A folded sheet channel covers the gear mesh under a moving carriage. Both its ends are open, and fingers could get in where the fixed rack passes through. Close them.
- Datum: the fixed beam's inner face (y 0) and top (z 0); y points away from the beam.
- The channel's outer face is at y 112 and its underside at z -71, with a 4 mm outside corner. It is 2 mm sheet, and the end is welded to it.
- Carriage underside: z 61.5. An oil tube of 4 mm is fixed under it, and passes one of the ends along the rail at y -50, z 54.5.
- At the other end the carriage's corner is cut away beyond y -30. When the track's buffer gives, this end runs 23 mm past a fixed gusset, which lies beyond y -37. A guide block, fixed to the carriage, sits on the rail between the two ends, 32 mm from this one.
- Fixed, and passing at 1 m/s: the rail's seat on top of the beam, with its side at y -25 and its top at z 16; the rail on that seat, y -64 to -36, with its top at z 45.5; the rack, y 5 to 34, z -46 to -17; the rack's seat, y 0 to 25, z -65.5 to -46.
- No contact, and no gap that admits a finger.
- 80 a year.

The end has to follow a stepped profile closely, and carries no load. A flat 2 mm plate of mild steel, cut by laser, does that: the steps cost only cutting time, and the thickness suits the weld to the channel.

Its edge keeps 4 mm from rail, rail seat, beam, rack and rack seat. That is too narrow for a finger, and enough for a welded sheet part that moves past at 1 m/s. The plate reaches over the beam to y -21, close to the side of the rail's seat. A plate that ends there leaves a slot of 15 mm open above that seat beside the rail, and one of 16 mm between the rail's top and the carriage, and both admit a finger. So a tongue goes on over the seat, 4 mm from seat and rail: its lower edge runs at z 20 to y -32. At the oil tube's end the tongue then rises to z 49.5 and goes on over the rail to y -64, with a 5 mm hole at y -50, z 54.5 for the tube, which is pushed through once the channel is up. The track's guard keeps hands from the rail's far side, and so from coming round the tongue's tip. At the other end the tongue stops at y -32, for further out it would hit the gusset. There a 2 mm strip, as high as the tongue and 28 mm long, is welded inside the tongue's edge and runs along the rail to within 5 mm of the guide block, so that no finger gets in from over the rail. The two ends are therefore two parts, 40 a year of each. The model below draws the oil tube's end, and the gusset's end when its TUBE_END is set to False.

The top stops 1 mm below the carriage, so the channel seats on the carriage and not on this edge. The lower outer corner has the channel's 4 mm radius, and the weld runs round it without a step.

The model, in CadQuery:

```python
"""Shroud end, drawn flat from the channel's lower outer corner: x is the brief's y less 112, y is the brief's z plus 71, and z is the thickness."""

import cadquery as cq

BEAM_W = 100
BEAM_H = 200
BEAM_Y = 350
BEAM_Z = 150
BEAM_IN = BEAM_Y - BEAM_W / 2
BEAM_TOP = BEAM_Z + BEAM_H
SEAT_W, SEAT_H = 50, 16
BED_T = 3.5
RAIL_Z = BEAM_TOP + SEAT_H + BED_T
BLOCK_H = 42
RACK_SIDE = 29
RACK_Z = 304
LEDGE = 25
RACK_GAP = 5
RACK_BACK = RACK_GAP - BEAM_IN
PLATE_Z = RAIL_Z + BLOCK_H
SHROUD_Y = -188
SHROUD_LOW = 279
SHROUD_T = 2
SHROUD_GAP = 4
TUBE_END = True  # the end that the oil tube passes; False draws the one that passes the gusset
RAIL_W, RAIL_H = 28, 26
OIL_DROP, OIL_HOLE_D = 7, 5  # how far the oil tube lies under the carriage, and its hole
STRIP_L = 28  # along the rail, to the guide block

gap, top = SHROUD_GAP, PLATE_Z - 1
rail_side, rail_far = RAIL_W / 2 - BEAM_Y + gap, -RAIL_W / 2 - BEAM_Y
over_seat, over_rail = BEAM_TOP + SEAT_H + gap, RAIL_Z + RAIL_H + gap
edge = [(SHROUD_Y, SHROUD_LOW), (SHROUD_Y, top), (rail_side, top), (rail_side, over_seat), (SEAT_W / 2 - BEAM_Y + gap, over_seat),
        (SEAT_W / 2 - BEAM_Y + gap, BEAM_TOP + gap), (gap - BEAM_IN, BEAM_TOP + gap),
        (gap - BEAM_IN, RACK_Z + RACK_SIDE + gap), (RACK_BACK + RACK_SIDE + gap, RACK_Z + RACK_SIDE + gap), (RACK_BACK + RACK_SIDE + gap, RACK_Z - gap),
        (LEDGE - BEAM_IN + gap, RACK_Z - gap), (LEDGE - BEAM_IN + gap, SHROUD_LOW)]
tube_edge = edge[:2] + [(rail_far, top), (rail_far, over_rail), (rail_side, over_rail)] + edge[3:]  # its tongue goes on over the rail

end = (
    cq.Workplane("XY", origin=(-SHROUD_Y, -SHROUD_LOW, 0))
    .polyline(tube_edge if TUBE_END else edge)
    .close()
    .extrude(SHROUD_T)
    .edges("|Z and >X and <Y")
    .fillet(2 * SHROUD_T)
)
if TUBE_END:
    end = end.moveTo(-BEAM_Y, PLATE_Z - OIL_DROP).circle(OIL_HOLE_D / 2).cutBlind(SHROUD_T)
else:
    end = end.moveTo(rail_side, over_seat).rect(SHROUD_T, top - over_seat, centered=False).extrude(SHROUD_T + STRIP_L)

result = end
```
